A television hangs by open hooks on a 25 mm bar, and this catch must keep a knock from lifting it more than 5 mm and must also grip the bar against sideways shift. It lies against the inside of a bracket's 2 mm flange, in a channel 28 mm wide, and goes in from behind. From the bar's axis, the flange has an M5 thread 12 mm behind and 22 mm above; above the hook its rear edge is 13 mm in front, except at the lowest setting, where the flange ends 42 mm up. A thumb screw, M4 × 10 with a 16 mm head, is available for the grip. Each stand uses two, 40,000 a year.

One M5 screw is all there is to hold it, so the shape has to stop it turning. I use a C-shaped plate of 3 mm S355 whose jaw opens forward and slides over the bar from behind. The jaw rests on top of the bar and leaves 1.5 mm below, which limits the lift even with the grip slack.

A lift bears on the jaw 12 mm in front of the screw and tries to swing it open. An arm therefore rises above the hook, and a tab folded from it crosses the flange with 0.5 mm of play. It meets the flange's rear edge, or at the lowest setting its top end.

Below the bar a folded lip, 17 mm deep, is tapped M4 for the thumb screw. The screw's centre is 10.5 mm from the flange, so its head clears the flange by 2.5 mm. A progressive die cuts and folds the part; the lip is drilled and tapped afterwards.

The part in OpenSCAD (millimetres):

```openscad
// Safety hook. Lies on the bracket's flange at x = 0; its upper jaw sits on the bar, and its lip carries the clamp screw under it.

$fn = 96;

TUBE = 25;
BRACKET_TOP = 202;
HOOK_PITCH = 80;
THROAT = 26;
HOOK_Z = [for (k = [2:-1:-2]) k * HOOK_PITCH];
SHOULDER_R = 9;
ROOT_R = 12.5;
SAFETY_AT = [-12, 22];
SAFETY_T = 3;
SAFETY_R = 3;
SAFETY_HOLE = 5.5;
SAFETY_PLAY = 1.5;
SAFETY_Y = [-25, 7];
SAFETY_TOP = 30;
LIP_ROOT = -15;
LIP_L = 17;
LIP_R = [10, 4];
JAW_Y = -THROAT / 2;
JAW_Z = [-TUBE / 2 - SAFETY_PLAY, TUBE / 2];
STOP_PLAY = 0.5;
STOP_TOP = 50;
STOP_L = 7;
STOP_R = 1.5;
ARM_Y = [-8, 3.5];
ARM_R = 4;
STOP_ROOT = THROAT / 2 - STOP_PLAY - SAFETY_T - SAFETY_R;
STOP_Z = BRACKET_TOP - HOOK_Z[0] + STOP_PLAY;
SAFETY_OUTLINE = [
    [SAFETY_Y[1], JAW_Z[0], 0],
    [JAW_Y, JAW_Z[0], ROOT_R],
    [JAW_Y, JAW_Z[1], ROOT_R],
    [SAFETY_Y[1], JAW_Z[1], 2],
    [SAFETY_Y[1], SAFETY_TOP, 0],
    [ARM_Y[1], STOP_Z, STOP_R],
    [STOP_ROOT, STOP_Z, 0],
    [STOP_ROOT, STOP_TOP, 0],
    [ARM_Y[0], STOP_TOP, ARM_R],
    [ARM_Y[0], SAFETY_TOP, ARM_R],
    [SAFETY_Y[0], SAFETY_TOP, SHOULDER_R]
];  // y, z, radius
CLAMP_M = 4;
CLAMP_X = -10.5;

outer_r = SAFETY_R + SAFETY_T;
lip_z = LIP_ROOT - SAFETY_R - SAFETY_T / 2;
eps = 0.01;

function xy(c) = [c[0], c[1]];
function unit(v) = v / norm(v);

// arc at corner p, between the unit directions u and v of its two sides
function fillet(p, u, v, r) =
    let (
        angle = acos(u * v),
        centre = p + (u + v) * r / sin(angle),
        start = p + u * r / tan(angle / 2) - centre,
        from = atan2(start[1], start[0]),
        sweep = (180 - angle) * sign(cross(v, u)),
        steps = ceil($fn * abs(sweep) / 360)
    )
    [for (k = [0:steps])
        let (a = from + sweep * k / steps)
        centre + r * [cos(a), sin(a)]];

// polygon from corners of [x, y, radius]
module rounded(corners) {
    n = len(corners);
    polygon([
        for (i = [0:n - 1])
            let (
                p = xy(corners[i]),
                r = corners[i][2],
                u = unit(xy(corners[(i + n - 1) % n]) - p),
                v = unit(xy(corners[(i + 1) % n]) - p)
            )
            each (r == 0 ? [p] : fillet(p, u, v, r))
    ]);
}

// flat plate
module plate() {
    corners = concat(
        [[SAFETY_Y[1], LIP_ROOT, 0]],
        SAFETY_OUTLINE,
        [[SAFETY_Y[0], LIP_ROOT, 0]]
    );
    translate([-SAFETY_T, 0, 0])
        rotate([90, 0, 90])
            linear_extrude(SAFETY_T)
                difference() {
                    rounded(corners);
                    translate(SAFETY_AT) circle(d = SAFETY_HOLE);
                }
}

// lip with the clamp screw's hole
module lip() {
    difference() {
        intersection() {
            translate([0, SAFETY_Y[1] + eps, 0])
                rotate([90, 0, 0])
                    linear_extrude(SAFETY_Y[1] - SAFETY_Y[0] + 2 * eps)
                        rounded([
                            [0, LIP_ROOT + eps, 0],
                            [0, lip_z - SAFETY_T / 2, outer_r],
                            [-LIP_L, lip_z - SAFETY_T / 2, 0],
                            [-LIP_L, lip_z + SAFETY_T / 2, 0],
                            [-SAFETY_T, lip_z + SAFETY_T / 2, SAFETY_R],
                            [-SAFETY_T, LIP_ROOT + eps, 0]
                        ]);
            translate([0, 0, lip_z - SAFETY_T])
                linear_extrude(LIP_ROOT - lip_z + 2 * SAFETY_T)
                    rounded([
                        [-LIP_L, SAFETY_Y[0], LIP_R[0]],
                        [-LIP_L, SAFETY_Y[1], LIP_R[1]],
                        [eps, SAFETY_Y[1], 0],
                        [eps, SAFETY_Y[0], 0]
                    ]);
        }
        translate([CLAMP_X, 0, lip_z])
            cylinder(d = CLAMP_M, h = 2 * SAFETY_T, center = true);
    }
}

// stop tab
module stop() {
    intersection() {
        translate([0, 0, STOP_Z - eps])
            linear_extrude(STOP_TOP - STOP_Z + 2 * eps)
                rounded([
                    [-SAFETY_T, STOP_ROOT - eps, 0],
                    [-SAFETY_T, STOP_ROOT + outer_r, outer_r],
                    [STOP_L, STOP_ROOT + outer_r, 0],
                    [STOP_L, STOP_ROOT + SAFETY_R, 0],
                    [0, STOP_ROOT + SAFETY_R, SAFETY_R],
                    [0, STOP_ROOT - eps, 0]
                ]);
        translate([0, STOP_ROOT + outer_r + eps, 0])
            rotate([90, 0, 0])
                linear_extrude(outer_r + 3 * eps)
                    rounded([
                        [-SAFETY_T - eps, STOP_Z, 0],
                        [STOP_L, STOP_Z, STOP_R],
                        [STOP_L, STOP_TOP, STOP_R],
                        [-SAFETY_T - eps, STOP_TOP, 0]
                    ]);
    }
}

union() {
    plate();
    lip();
    stop();
}
```
